Two uprights join the base of a sausage stuffer to its head, one on each side of a hanging meat cylinder. Please design one that serves on either side.

It fills the 575 mm between base and head. Its inner face is flat and stands 125 mm from the cylinder's axis. Two M10 pins bolt through this face on the centre line, 128 and 474 mm above the lower end. A stop block, 12 mm square and 20 mm long, is welded to it by a long side, with its top leaning 35° to the rear, centred 53 mm behind and 23 mm above the lower pin. At both ends we weld in a 5 mm plate for two M8 bolts, which lie 14 mm outside the inner face and 46 mm to either side of the centre line. Nothing may reach further out than 30 mm from the inner face.

With a blocked nozzle the lower pin pulls down with 3.3 kN, up to 7.5 mm inside the inner face. It is washed daily. Make 4,000 a year.

The pull itself is small, but it acts off the upright's centre, so bending decides the shape. I fold 3 mm 304 sheet into a channel, 130 mm wide, with 25 mm flanges that point outward. The inner face stays flat for pins and stop block, and the end plates and their bolts fit between the flanges.

Through the lower pin's hole the section has 479 mm², and its centre lies 5 mm behind the inner face. The stress there is 3,300 / 479 = 7 MPa from the pull, and 3,300 x 12.5 / 1,020 = 40 MPa from bending at the flange edges. The web's local bending round the pin is still to be tested.

The width makes room for the stop block behind the pin; only one corner of the block passes the start of the bend. Two 10.5 mm holes take the pins, and since they lie on the centre line, one piece fits both sides. It is laser cut, folded and polished.

The part in OpenSCAD (millimetres):

```openscad
// Upright.

$fn = 96;

POST_T = 3;
BASE_TOP = 38;
POST_W = 130;
POST_FLANGE = 25;
PIVOT_Z = 166;
CATCH_Z = 512;
CLEAR = 10.5;  // clearance hole, M10
HEAD_Z = 613;

t = POST_T;
length = HEAD_Z - BASE_TOP;
eps = 0.01;

// Rectangle from x = 0, centred on y, with its two corners at x = 0 rounded
module section(width, r) {
    hull() {
        for (side = [-1, 1])
            translate([r, side * (width / 2 - r)])
                circle(r);
        translate([r, -width / 2])
            square([POST_FLANGE - r, width]);
    }
}

module inside() {
    translate([t, 0, -eps])
        linear_extrude(length + 2 * eps)
            section(POST_W - 2 * t, t);
}

module holes() {
    for (z = [PIVOT_Z, CATCH_Z])
        translate([-eps, 0, z - BASE_TOP])
            rotate([0, 90, 0])
                cylinder(d = CLEAR, h = t + 2 * eps);
}

difference() {
    linear_extrude(length)
        section(POST_W, 2 * t);
    inside();
    holes();
}
```
